Design the top half of a toy quadcopter's body; 100,000 a year. Datum: middle of the seam, x to the nose, z up.

The lower half has a hull 110 x 50 mm and four 14 mm arms at 47.5° to x, ending in 30 mm pods at (±78, ±82). Screws, 1.4 x 4, rise through its 0.92 mm floor at (46.5, ±12.3), (2, ±23.3), (−45.7, ±11); on each arm 31.5 and 75.5 mm (rear 81) inboard of the pod's centre; and 16.5 mm outboard, 5.7 to each side. Round each screw in hull and arms a collar stands 0.8 mm above the seam and locates the boss; it is 5.1 mm wide outside and 3.6 inside at its foot, and in the hull it is open toward the wall.

In each pod an 8.5 mm motor, 12.6 mm inboard, ends at z 18.5 and must not back out. A bearing tube on the pod's axis needs free air. Its carrier lifts with 0.5 N on feet at z 0, 12 to 14 mm out, ±60° from outward. Blades sweep above z 23.5. The front left and rear right propellers turn clockwise; mark their hoods with a dot.

Back up the battery socket's flange at (−21.3, ±3.2, −2.5) and a barometer's foam at (−7, 0, 6.6). Air must reach it. Trap the nose lens's flange, 12 x 5.8 x 1.1 mm, at x 53.4, and leave room behind it for its lamp, whose flange is 3.8 mm across.

A thin closed cover with many supports inside suits injection moulding in ABS, which takes tapping screws and knocks. It parts at the seam. Walls are 0.92 mm, because this is one of the largest pieces that the rotors lift.

Every screw gets a boss with a 1.1 mm pilot, 3.7 mm deep; the screw enters 3.1 mm. On the shell screws the 3.2 mm bosses run up to the roof.

A hood over each motor rises to 21.2 mm, under the blades. Two ribs in it end at 18.8, 0.3 mm above the motor, and stop it from backing out. From 10.5 mm inboard outward the hood is open above 5.8 mm, so the bearing tube stands in the propeller's wash. Ribs at ±60° reach the seam and take the carrier's lift.

Two posts run 2.4 mm below the seam, 0.1 mm short of the socket's flange. A small cross ends at 6.6 mm for the foam. Eight slots in the canopy let air in, and a groove at the nose traps the lens.

The part in build123d (millimetres):

```python
"""Upper shell. With z up, y points to the left, so left and right are swapped in the names of CORNERS; only the signs count."""

import math
from functools import cache
from itertools import accumulate
from build123d import *

ROTOR_X, ROTOR_Y = 78, 82
ARM_ANGLE = 47.5
CORNERS = {"front right": (1, 1), "front left": (1, -1), "rear left": (-1, -1), "rear right": (-1, 1)}
WALL = 0.92
DRAFT = 1.5
SCREW_SHORT = 4
PILOT_D = 1.1
BOSS_D = 3.2
COLLAR_H = 0.8  # of the lower half's collar round each screw in hull and arms: it locates the boss that the screw goes into
HULL_SCREWS = [(46.5, 12.3, 42), (2, 23.3, 90), (-45.7, 11, 122)]  # x, y, and the way of the rib that ties it to the wall
ROOT_SCREW_FRONT = -75.5
ROOT_SCREW_REAR = -81
ARM_SCREW = -31.5
CREST = 21.2  # of the cockpit and the motors' hoods
CANOPY = (0, 17.5, (
    (57.3, 0, 51, 0, 12.5, 14, 0), (56.6, 6, 50.3, 5, 12.6, 13.7, 1), (53.7, 10.9, 48, 9, 12.9, 13, 1.9), (49, 14.7, 44.5, 12.3, 13.4, 12, 2.6),
    (44, 20.1, 40, 15.5, 14, 10.6, 3.2), (36.5, 23.8, 33.5, 18, 14.8, 8.7, 3.7), (25, 25, 23, 19.5, 15.7, 5.8, 4.1), (10, 24.6, 9.5, 20, 16.1, 2, 4.3),
    (-5, 23.5, -4.7, 19.6, 16.1, -1.7, 4.1), (-18, 21.8, -17, 18, 15.5, -5, 3.8), (-30, 20.1, -28, 16, 14.2, -8, 3.3), (-40, 17.9, -37, 14, 12.8, -10.2, 2.7),
    (-47, 15.1, -43.3, 11.8, 11.8, -11.8, 2.1), (-51.7, 10.8, -47.3, 8.5, 11.2, -12.9, 1.5), (-53, 5.3, -48.6, 4.3, 11, -13.6, 0.7), (-53.2, 0, -48.8, 0, 11, -13.8, 0)))
COCKPIT = (12, CREST, (
    (34, 0, 23, 0, 20.2, 10, 0), (31.5, 4.2, 21.5, 3, 20.3, 9.5, 1), (24, 8.7, 17, 6, 20.5, 8, 2), (11.5, 11, 9, 7.6, 20.7, 5.3, 2.6),
    (-2, 10.2, -1, 7, 20.7, 2, 2.4), (-14, 7, -9, 4.8, 20.5, -1, 1.7), (-20.5, 3.2, -13.2, 2.2, 20.3, -2.7, 0.8), (-22, 0, -14.2, 0, 20.2, -3.2, 0)))
TAIL = (0, 3.2, (
    (-45, 0, -45.3, 0, 2.6, -47, 0), (-45.5, 6, -45.8, 5.8, 2.6, -47.3, 4.5), (-48.5, 11, -48.6, 10.6, 2.6, -49, 8), (-53, 11, -52.9, 10.6, 2.6, -52, 8.2),
    (-56.5, 8, -56.2, 7.7, 2.6, -54.3, 6), (-58.6, 4.2, -58.2, 4, 2.6, -55.8, 3.1), (-59.3, 0, -58.9, 0, 2.6, -56.3, 0)))
HOOD_END, HOOD_SILL = -10.5, 5.8  # the hood covers the motor and is open toward the shaft's tube
HOOD = (2, CREST, (
    (6.2, 0, 4.9, 0, 20, 3.7, 0), (4.6, 3.9, 3.6, 3.3, 20, 2.7, 2.5), (-0.5, 6, -0.6, 5, 20, -1, 3.9), (-7, 6.7, -7, 5.9, 20, -7, 4.4),
    (-13.5, 6.8, -13.5, 6.3, 20, -13.3, 4.7), (-19.3, 4.7, -18.8, 4.3, 20, -17.6, 3.2), (-22, 0, -21.2, 0, 20, -19.5, 0)))
ARM_W = 14
ARM_END = -4  # inside the pod
WAIST_R, ARMPIT_X, ARMPIT_R = 41, 38, 10
POD_R = 15
EAR_X = 16.5
EAR_Y = 5.7
HAND_MARK_D = 2  # a dot on each clockwise propeller and on the hood of its motor
GUIDES = (-41, -54)
TOP_GROW, TOP_H, TOP_EDGE = 0.2, 4.7, 3.2  # the upper shell stands out a little all round
DOME_H = 5.2
RECESS_FLOOR = 8.5
SLOT_W = 1.2
LENS_W = 10
LENS_H = 5.2
LENS_BACK = 53.4
MODULE = 0.4
PINION_TEETH = 9
GEAR_TEETH = 54
MOTOR_X = -MODULE * (PINION_TEETH + GEAR_TEETH) / 2
MOTOR_L = 20
MOTOR_Z = 1.5
FOOT_ANGLE = 60
FOOT_R = 11.8
BOARD_T = 0.8
BOARD_Z = -1.8
LED_FLANGE = 3.8
POWER_X = -21.3
POWER_POSTS, POWER_POST_D = [(POWER_X, side * 3.2) for side in (1, -1)], 2  # of the upper shell, behind the socket's flange: they take the plug's push
PLUGS = {"power": (6, 4.6, 6, 2), "motor": (5.9, 4.5, 6, 2), "lamp": (4.3, 3.2, 4.2, 1.25)}  # socket's length, width, height; pitch
POWER_Z = RECESS_FLOOR - PLUGS["power"][2]
POWER_POST_END = 0.1 - POWER_Z
BAROMETER = (-7, 0)
BAROMETER_FOAM = (5, 5, 4)
PODS = [Location((sx * ROTOR_X, sy * ROTOR_Y, 0), math.degrees(math.atan2(sy * math.tan(math.radians(ARM_ANGLE)), sx))) for sx, sy in CORNERS.values()]


def spot(frame, x, y=0, z=0):
    return (frame * Pos(x, y, z)).position


EARS = [(EAR_X, side * EAR_Y) for side in (1, -1)]
EDGE_SCREWS = [Location((x, side * y, 0), side * way) for x, y, way in HULL_SCREWS for side in (1, -1)]
SHELL_SCREWS = [*(at.position for at in EDGE_SCREWS), *(spot(pod, ARM_SCREW) for pod in PODS),
                *(spot(pod, ROOT_SCREW_FRONT if pod.position.X > 0 else ROOT_SCREW_REAR) for pod in PODS)]
TOP_STUBS, TOP_STUB_D = [spot(pod, sum(GUIDES) / 2) for pod in PODS], 2.2  # the upper shell is gated on them, inside its arms


def block(x0, x1, y0, y1, z0, z1, taper=0.0):
    """A box between the given faces; it narrows by taper from z0 to z1."""
    with BuildPart() as box:
        with BuildSketch(Plane.XY.offset(z0)):
            with Locations(((x0 + x1) / 2, (y0 + y1) / 2)):
                Rectangle(abs(x1 - x0), abs(y1 - y0))
        extrude(amount=z1 - z0, taper=taper)
    return box.part


def post(d, z0, z1, taper=0.0):
    """A round boss or core pin, d across at z0; it narrows by taper toward z1."""
    with BuildPart() as pin:
        with BuildSketch(Plane.XZ):
            Polygon((0, z0), (d / 2, z0), (d / 2 - abs(z1 - z0) * math.tan(math.radians(taper)), z1), (0, z1), align=None)
        revolve(axis=Axis.Z)
    return pin.part


@cache
def mound(shape, inset=0.0):
    """A smooth body that rises from its foot, rounds its shoulder and ends in a flat top. With inset: the room inside it, open below."""
    low, high, rows = shape
    rows = [(r, 1) for r in rows] + [(r, -1) for r in rows[-2:0:-1]]
    foot, shoulder, top = zip(*[(Vector(r[0], s * r[1], low), Vector(r[2], s * r[3], r[4]), Vector(r[5], s * r[6], high)) for r, s in rows])
    count, up, ribs = len(rows), Vector(0, 0, 1), []
    run = [0, *accumulate((foot[(k + 1) % count] - foot[k]).length for k in range(count))]

    def normal(lower, upper, k):
        before, here, after = (lower[i % count] + upper[i % count] for i in (k - 1, k, k + 1))
        return ((here - before).normalized() + (after - here).normalized()).cross(upper[k] - lower[k]).normalized()

    for k, (a, b, c) in enumerate(zip(foot, shoulder, top)):
        side, roof, rise = normal(foot, shoulder, k), normal(shoulder, top, k), b - a
        a -= side * inset
        a += rise * ((low - bool(inset) - a.Z) / rise.Z)
        ribs.append((a, b - (side + roof) * (inset / (1 + side.dot(roof))), c - (roof + up) * (inset / (1 + roof.Z))))
    rings = [[a * (1 - s) ** 3 + b * (3 * s * (1 - s)) + c * s**3 for a, b, c in ribs] for s in (k / 16 for k in range(17))]
    return Solid.make_loft([Wire([Edge.make_spline(ring, periodic=True, parameters=run)]) for ring in rings])


def cross_frame(width, height, edge, inset):
    """The four arms, with the webs between them."""
    half, slope = width / 2 - inset, math.tan(math.radians(ARM_ANGLE))
    inner, outer, pit = spot(PODS[0], ARM_END, half), spot(PODS[0], ARM_END, -half), ARMPIT_X - inset
    quarter = [(pit, outer.Y - (outer.X - pit) * slope), (outer.X, outer.Y), (inner.X, inner.Y)]
    side = [*quarter, (0, inner.Y - inner.X * slope), *[(-x, y) for x, y in quarter[::-1]]]
    with BuildPart() as frame:
        with BuildSketch(Plane.XY.offset(-bool(inset))) as plan:
            Polygon(*side, *[(-x, -y) for x, y in side], align=None)
            fillet([v for v in plan.vertices() if abs(v.X) < 0.01], WAIST_R + inset)
            fillet([v for v in plan.vertices() if abs(abs(v.X) - pit) < 0.01], ARMPIT_R + inset)
            fillet([v for v in plan.vertices() if abs(v.Y) > ROTOR_Y - 15], half - 2)
        extrude(amount=height - inset + bool(inset), taper=DRAFT)
        if edge > inset + 0.2:
            fillet(frame.faces().sort_by(Axis.Z)[-1].edges(), edge - inset)
    return frame.part


def drum(radius, height, edge, inset):
    """A pod's round wall and its rounded shoulder."""
    with BuildPart() as ring:
        add(post(2 * (radius - inset), -bool(inset), height - inset, DRAFT))
        if edge > inset + 0.2:
            fillet(ring.faces().sort_by(Axis.Z)[-1].edges(), edge - inset)
    return ring.part


def lens_seat():
    """Half of the groove that takes the nose lens's flange, before it is cut."""
    return block(LENS_BACK - 1.1, 58, -LENS_W / 2 - 2.2, LENS_W / 2 + 2.2, -1, 12, -0.7)


def lens_room():
    """What each shell leaves free for the nose lens and its lamp."""
    with BuildPart() as room:
        with BuildSketch(Plane.YZ.offset(LENS_BACK)):
            Ellipse(LENS_W / 2 + 0.1, LENS_H / 2 + 0.1)
        extrude(amount=8)
        add(block(LENS_BACK - 0.1, LENS_BACK + 1.2, -LENS_W / 2 - 1.1, LENS_W / 2 + 1.1, -1, LENS_H / 2 + 0.4))
        add(block(LENS_BACK - 2, LENS_BACK, -LED_FLANGE / 2 - 0.3, LED_FLANGE / 2 + 0.3, -1, LED_FLANGE / 2 + 0.3))
    return room.part


@cache
def upper_form(inset):
    """The upper shell's outside; with inset, the room inside it."""
    with BuildPart() as cover:
        add(drum(POD_R + TOP_GROW, DOME_H, 4.2, inset))
        add(mound(HOOD, inset))
    with BuildPart() as form:
        add(cross_frame(ARM_W + 2 * TOP_GROW, TOP_H, TOP_EDGE, inset))
        add([mound(CANOPY, inset), mound(COCKPIT, inset)])
        with Locations(*PODS):
            add(cover.part)
    return form.part


def hood_mouth():
    """The open side of a motor's hood, where the shaft's tube stands free and the propeller's wash goes in."""
    return block(HOOD_END, 12, -10, 10, HOOD_SILL, CREST + 1, -4)


@cache
def make_upper_shell():
    with BuildPart() as room:
        add(upper_form(WALL))
        with Locations(*SHELL_SCREWS):
            add(post(BOSS_D, 0, 20, -0.6), mode=Mode.SUBTRACT)
        with Locations(*EDGE_SCREWS):
            add(block(0, 5, -0.5, 0.5, COLLAR_H + 0.2, 16, -0.6), mode=Mode.SUBTRACT)
        with Locations(*[pod * Rot(0, 0, side * FOOT_ANGLE) for pod in PODS for side in (1, -1)]):
            add(block(FOOT_R, POD_R + 1, -0.5, 0.5, 0, DOME_H, -0.6), mode=Mode.SUBTRACT)  # these take the rotor's thrust from the carrier
        with Locations(*[pod * Pos(MOTOR_X, 0) for pod in PODS]):
            for side in (1, -1):  # and these keep the motor from backing out of it
                add(block(-0.5, 0.5, side * 3.4, side * 8, MOTOR_L - MOTOR_Z + 0.3, CREST), mode=Mode.SUBTRACT)
        with Locations(*POWER_POSTS):
            add(post(POWER_POST_D + 0.1, 0, CREST, -0.55), mode=Mode.SUBTRACT)
        with Locations(Pos(*BAROMETER), Location((*BAROMETER, 0), 90)):  # a cross that holds the foam's dry face on the barometer
            add(block(-2.3, 2.3, -0.46, 0.46, BOARD_T - BOARD_Z + BAROMETER_FOAM[2], CREST, -0.55), mode=Mode.SUBTRACT)
        add(lens_seat(), mode=Mode.SUBTRACT)
    with BuildPart() as ear:
        with BuildSketch():
            with Locations((-1.5, 0)):
                SlotCenterToCenter(3, BOSS_D + 0.2)
        extrude(amount=TOP_H - 0.3, taper=1)
        fillet(ear.faces().sort_by(Axis.Z)[-1].edges(), 0.8)
    with BuildPart() as stub:
        with BuildSketch():
            SlotOverall(9, 3.2)
        extrude(amount=3.8, taper=3)
        fillet(stub.faces().sort_by(Axis.Z)[-1].edges(), 1)
    with BuildPart() as shell:
        add(upper_form(0))
        add(mound(TAIL))
        with Locations(*[Location((-48.8, side * 12.9, 0), side * 16) for side in (1, -1)]):
            add(stub.part)
        with Locations(*[pod * Location((x, y, 0), math.degrees(math.atan2(y, x))) for pod in PODS for x, y in EARS]):
            add(ear.part)
        add(room.part, mode=Mode.SUBTRACT)
        with Locations(*POWER_POSTS):
            add(post(POWER_POST_D, POWER_POST_END, 0))
        with Locations(*TOP_STUBS):
            add(post(TOP_STUB_D, TOP_H - 0.5, POWER_POST_END, 1))
        with Locations(PODS[0] * Pos(MOTOR_X - 3, 0), PODS[2] * Pos(MOTOR_X - 3, 0)):
            add(post(HAND_MARK_D + 0.4, CREST - 0.2, CREST + 0.3, 30))
        with Locations(*SHELL_SCREWS, *[spot(pod, x, y) for pod in PODS for x, y in EARS]):
            add(post(PILOT_D, -1, SCREW_SHORT - WALL + 0.65), mode=Mode.SUBTRACT)
        with Locations(*PODS):
            add(hood_mouth(), mode=Mode.SUBTRACT)
        with BuildSketch(Plane.XY.offset(11)):  # vents for the barometer
            with Locations((-29.5, 0)):
                with GridLocations(3, 9, 4, 2):
                    SlotOverall(6, SLOT_W, rotation=90)
        extrude(amount=9, mode=Mode.SUBTRACT)
        add(lens_room(), mode=Mode.SUBTRACT)
    return shell.part


result = make_upper_shell()
```
